We need the hinged cover of a bracelet clasp. It folds over a catch bar, snaps shut, and opens with a fingernail at no more than about 15 N. The band's pull does not pass through it.

Datum is the hinge axis, x toward the snap, y away from the skin, cover shut. The hinge pin is 1.2 mm, between lugs 2.6 mm apart and 1.25 mm in radius. The base's seat passes 0.65 mm above the axis and rises at 11°. The snap nose on the base has a 0.3 mm round centred at x 7.04, y -0.54, facing away from the hinge, with an undercut below. The skin side is at y -1.9.

The end links stand 7.0 mm apart and rise to y 1.4; the nail needs to get at the cover above them. Stay below y 3.6. When open, the cover is threaded through a window 4.4 by 7.0 mm. It lives in sweat and sea water. We make 20,000 a year.

With no room for a separate spring, the cover has to be one. I use half-hard 316L strip, 0.4 mm thick, which yields at 760 MPa. All bends run across the strip and share a 0.65 mm inside radius; thicker strip would stretch more there and could crack.

One end curls 270° round the pin as a knuckle. It is 2.3 mm wide, so it swings between the lugs, and the neck then flares with a 1.5 mm radius into a 6.5 mm leaf.

At 8.5 mm from the hinge the strip folds back by 143°. The fold is the nail tab, and its top stands about 1.3 mm above the end links. A 2.5 mm return leads down to the lip, whose 55° curve rides over the nose in both directions.

The program draws the tab as it is when free. A cover formed to 140° would only touch the nose when shut, rattle on its pin and spring at most 0.2 mm on the way out, too little for the opening force below. The tab is therefore formed 3° further. This takes up the knuckle's play and springs the lip by about 0.12 mm when shut and 0.32 mm over the nose.

The folded end is 3.95 mm deep when free, and passes the 4.4 mm window. Opening should take 8 to 11 N, an estimate to be tested on samples. The cover is stamped in a progressive die, with the knuckle and tab formed on a multi-slide.

The part in FreeCAD (millimetres):

```python
"""Clasp cover. From the knuckle at the origin: the leaf, the nail tab folded under it, and the snap lip.

The hinge axis is Z. The leaf is drawn level and runs toward -X, with +Y away from the skin; in the shut
clasp it rises at 11° toward the snap. The tab is drawn as it is when free, not as it sits when shut.
"""

import math

import FreeCAD as App
import Part
from FreeCAD import Vector

COVER_W, COVER_L = 6.5, 8.5
COVER_T = 0.4  # thicker half-hard strip would crack in these bends
CURL_R = 0.65  # inside all bends
CURL_ANGLE, CURL_TAIL = 270, 0.5  # the knuckle, which runs on the hinge pin
LINK_H = 3
NECK_W = 2.3  # swings freely between the as-cast faces of the lugs
NECK_L, NECK_R = 2.3, 1.5  # the neck flares into the leaf as it leaves the lugs
# The nail tab is a fold, and so thicker than a flat one. At 140° its lip would only touch the nose
TAB_ANGLE, TAB_RETURN = 143, 2.5
LIP_ANGLE = 55  # its round leads the snap in and out


def polar(center, radius, angle):
    a = math.radians(angle)
    return center + Vector(radius * math.cos(a), radius * math.sin(a), 0)


outer_r = CURL_R + COVER_T

# Bend centres, and the angles at which the bends end
knuckle = Vector(0, 0, 0)
knuckle_mid = 90 - CURL_ANGLE / 2
tab = Vector(-COVER_L, 0, 0)
tab_mid, tab_end = 90 + TAB_ANGLE / 2, 90 + TAB_ANGLE
lip = polar(polar(tab, CURL_R + outer_r, tab_end), TAB_RETURN, tab_end + 90)
lip_start = tab_end - 180
lip_mid, lip_end = lip_start - LIP_ANGLE / 2, lip_start - LIP_ANGLE

# Each step is the end of a line, or the middle and end of an arc
start = Vector(-outer_r, CURL_TAIL, 0)
steps = [
    (Vector(-outer_r, 0, 0),),
    (polar(knuckle, outer_r, knuckle_mid), Vector(0, outer_r, 0)),
    (Vector(-COVER_L, outer_r, 0),),
    (polar(tab, outer_r, tab_mid), polar(tab, outer_r, tab_end)),
    (polar(lip, CURL_R, lip_start),),
    (polar(lip, CURL_R, lip_mid), polar(lip, CURL_R, lip_end)),
    (polar(lip, outer_r, lip_end),),
    (polar(lip, outer_r, lip_mid), polar(lip, outer_r, lip_start)),
    (polar(tab, CURL_R, tab_end),),
    (polar(tab, CURL_R, tab_mid), Vector(-COVER_L, CURL_R, 0)),
    (Vector(0, CURL_R, 0),),
    (polar(knuckle, CURL_R, knuckle_mid), Vector(-CURL_R, 0, 0)),
    (Vector(-CURL_R, CURL_TAIL, 0),),
    (start,),
]
edges = []
point = start
for step in steps:
    curve = Part.Arc(point, *step) if len(step) == 2 else Part.LineSegment(point, *step)
    edges.append(curve.toShape())
    point = step[-1]

profile = Part.Face(Part.Wire(edges))
profile.translate(Vector(0, 0, -COVER_W / 2))
cover = profile.extrude(Vector(0, 0, COVER_W))

# Clearance for the lugs, either side of the neck
notch = Part.makeBox(2 * NECK_L, 2 * LINK_H, COVER_W, Vector(-NECK_L, -LINK_H, -COVER_W / 2))
upright = [e for e in notch.Edges if abs(e.tangentAt(e.FirstParameter).y) > 0.99]
notch = notch.makeFillet(NECK_R, upright)
notch_z = (NECK_W + COVER_W) / 2
cover = cover.cut(notch.translated(Vector(0, 0, notch_z))).cut(notch.translated(Vector(0, 0, -notch_z)))

result = cover.removeSplitter()
Part.show(result)
```
